Each UPS cabinet has two rows of three fans behind its front panel. One plate should suit either row; the upper is also the power drawer's front. We need 1,600 a year.

In mm, x/z from the plate's middle:
Posts have M5 threads at ±234/±87. The walls behind them are 442 apart. Room: 485 wide, 212 high.
Fans: 120 square, at x 0 and ±124, screwed from the front on a 105 square; bore 115.6, hub 54. Each moves about 92 m³/h. Their leads are tied to the plate.
The drawer's front lip stands 26.5 behind the posts' faces, with M5 threads at −185, 62, 185/−73.
Two handles, 28 high, have holes 134 apart, centred at ±202/12. Filter mats and their rails begin 6.4 ahead of the posts' faces.

Unplugging the drawer takes an estimated 250 N at the handles. A 12 mm test finger must not pass.

Handles 28 mm high have to fit behind filter mats that are only 6.4 mm ahead of the posts. So the plate is folded back between the walls: its face lies 24.5 mm behind the posts', and the handles end 3.5 mm ahead of them. The recess also lets the air spread from the mats to the fans.

It is 2 mm galvanised steel, punched and folded, 483 × 210 mm. Ears on both sides take the four post screws. The back of the face meets the drawer's lip, where three screws hold it; the handles pull 85 mm above them, so that joint is to be tested.

Each fan has 84 holes before it, 8 mm square at 10 mm pitch. They keep a 12 mm finger out and open 84 × 64 = 5,376 mm². About 790 mm² of that lies over the fan's hub and rim, four holes wholly so, which leaves some 4,590 mm² to draw through.

The lower row leaves the handle and drawer holes unused. Pairs of small square holes take the ties for the fan leads.

The part in CadQuery (millimetres):

```python
"""Fan plate. Origin: the plate's middle in x and z; y runs to the rear, and the posts' faces lie at y = 1.5."""

import math
import cadquery as cq

SKIN_T = 1.5
SHEET_T = 2
LIP_HOLE = 14
CLEAR = {3: 3.4, 4: 4.5, 5: 5.5, 6: 6.6, 8: 9, 12: 13}  # clearance holes by thread
RIVET_HOLE = 4.9
BAY = 221  # half the clear width between the inner walls
PLATE_HALF = 241.5
PLATE_SCREW_X = 234
BAY_Y = 26
POWER_Z = 1084
FAN_PLATE_H, FAN_PLATE_Z = 210, (959, 1171)
EAR_SCREW = 18  # from the top and bottom of a front plate
TIE_EYE, TIE_WEB = 5, 4  # pairs of square holes for single ties
HANDLE_HOLES = 134
FAN_HOLES = 105
FAN_BORE = 115.6
FAN_HUB = 54
FAN_X = (-124, 0, 124)
GRILLE = 8
GRILLE_PITCH = 10
FAN_HANDLE_X = 202
FAN_HANDLE_Z = 12
FAN_TIE = (-45, 82)


def around(middle, length):
    return (middle - length / 2, middle + length / 2)


def corners(wide, high, at=(0, 0)):
    return [(u, v) for u in around(at[0], wide) for v in around(at[1], high)]


def upright(y):
    """The plane of x and z at y; its normal points to the front."""
    return cq.Workplane("XZ", origin=(0, y, 0))


def tie_eyes(along_u):
    """Two holes for each cable tie, at the sides of a bundle that runs along u."""
    return [(u, w) for u, v in along_u for w in around(v, TIE_EYE + TIE_WEB)]


def ear_holes(high):
    return corners(2 * PLATE_SCREW_X, high - 2 * EAR_SCREW)


def recessed_plate(high, face_y):
    """A front plate that is screwed to the posts by its ears and set back between the walls."""
    ear, back = SKIN_T - SHEET_T, face_y + SHEET_T
    web = BAY - 0.5
    inside = web - SHEET_T
    outline = [
        (PLATE_HALF, ear), (inside, ear), (inside, face_y),
        (-inside, face_y), (-inside, ear), (-PLATE_HALF, ear),
        (-PLATE_HALF, SKIN_T), (-web, SKIN_T), (-web, back),
        (web, back), (web, SKIN_T), (PLATE_HALF, SKIN_T),
    ]
    middle = face_y + SHEET_T / 2
    return (
        cq.Workplane("XY", origin=(0, 0, -high / 2))
        .polyline(outline).close().extrude(high)
        # the insides of the bends, then their outsides
        .edges("|Z").filter(lambda e: abs(e.Center().x) < BAY and 0 < e.Center().y < middle)
        .fillet(SHEET_T)
        .edges("|Z").filter(lambda e: abs(e.Center().x) < BAY and not 0 < e.Center().y < middle)
        .fillet(2 * SHEET_T)
        .copyWorkplane(upright(SKIN_T))
        .pushPoints(ear_holes(high)).circle(CLEAR[5] / 2).cutBlind(SHEET_T)
    )


CARRIER_SCREW_X = (-185, 62, 185)
FAN_TIES = [(x + FAN_TIE[0], FAN_TIE[1]) for x in FAN_X]
FAN_SCREWS = [spot for x in FAN_X for spot in corners(FAN_HOLES, FAN_HOLES, (x, 0))]
GRILLE_STEPS = [(k + 0.5) * GRILLE_PITCH for k in range(-6, 6)]
GRILLE_HOLES = [
    (x + u, v)
    for x in FAN_X for u in GRILLE_STEPS for v in GRILLE_STEPS
    if FAN_HUB / 2 - GRILLE < math.hypot(u, v) < FAN_BORE / 2 - 2
]

carrier = [(x, POWER_Z + LIP_HOLE - FAN_PLATE_Z[1]) for x in CARRIER_SCREW_X]
handles = corners(2 * FAN_HANDLE_X, HANDLE_HOLES, (0, FAN_HANDLE_Z))

plate = (
    recessed_plate(FAN_PLATE_H, BAY_Y)
    .copyWorkplane(upright(BAY_Y))
    .pushPoints(FAN_SCREWS + carrier).circle(CLEAR[5] / 2).cutBlind(-SHEET_T)
    .pushPoints(handles).circle(RIVET_HOLE / 2).cutBlind(-SHEET_T)
    .pushPoints(GRILLE_HOLES).rect(GRILLE, GRILLE).cutBlind(-SHEET_T)
    .pushPoints(tie_eyes(FAN_TIES)).rect(TIE_EYE, TIE_EYE).cutBlind(-SHEET_T)
)

result = plate
```
